The main fuse of an electric drone bolts down on two terminals, and this part is one of them; 60 a year. The fuse has 1 mm tabs with M5 holes at 30 mm centres, each held by an M5 x 8 screw over a 0.5 mm spring washer. The plastic housing begins 3 mm behind the tab's seat, to leave room for the fuse's body, and ends in an open rear face 22 mm behind the seat, where a 16 mm² stranded copper wire arrives in line with the screw and is to be soldered. The housing's pocket can be shaped to suit. The terminal carries 63 A steadily and must not turn when the screw is tightened, nor stand out behind the housing.

The terminal must conduct, take a thread, accept solder and resist turning. Hexagon brass bar does all four. The flats key it in the plastic pocket, so the screw's torque doesn't reach the solder joint. They don't keep it from sliding, so the post is bonded into the pocket. The wire is soldered in before that, as a post hot enough for solder would melt the plastic.

I take 10 mm across flats and 22 mm of length, so the post ends flush with the housing's rear face and only its front 3 mm stand free, beside the fuse. The front is tapped M5, 9 mm deep. With tab and washer under its head, the screw reaches 6.5 mm in. The rear has a cup 6 mm wide and 6 mm deep for the wire's strands. Between the tap drill's end and the cup, 4 mm stay solid, so solder can't run into the thread.

Round the cup 58 mm² of brass remain. The whole post has about 21 µΩ, and 63 A makes only 0.08 W in it.

C360 cuts cleanly, so the piece is sawn from bar and needs just the two holes.

The model, in build123d:

```python
"""Fuse post."""

from build123d import *

PITCH = {2.5: 0.45, 3: 0.5, 4: 0.7, 5: 0.8, 6.35: 0.706, 7: 0.75}
SOCKET_BODY = (27, 14, 16)
FUSE_Y = 6
FUSE_POST, FUSE_THREAD, SOLDER_CUP = (10, FUSE_Y + SOCKET_BODY[2]), 9, (6, 6)  # post: flats, length
CUT = Mode.SUBTRACT


def rod(d, start, end, mode=Mode.ADD):
    """A round boss, or with CUT a hole, between two points."""
    way = Vector(end) - Vector(start)
    add(Solid.make_cylinder(d / 2, way.length, Plane(start, z_dir=way)), mode=mode)


def tapped_hole(d, mouth, way, depth):
    """A blind thread, with the tap drill's hole running on 3 past it."""
    rod(d, mouth, Vector(mouth) + Vector(way) * depth, CUT)
    rod(d - PITCH[d], mouth, Vector(mouth) + Vector(way) * (depth + 3), CUT)


with BuildPart() as post:
    with BuildSketch():
        RegularPolygon(FUSE_POST[0] / 2, 6, major_radius=False)
    extrude(amount=-FUSE_POST[1])
    tapped_hole(5, (0, 0, 0), (0, 0, -1), FUSE_THREAD)
    rod(SOLDER_CUP[0], (0, 0, -FUSE_POST[1]), (0, 0, SOLDER_CUP[1] - FUSE_POST[1]), CUT)

result = post.part
```
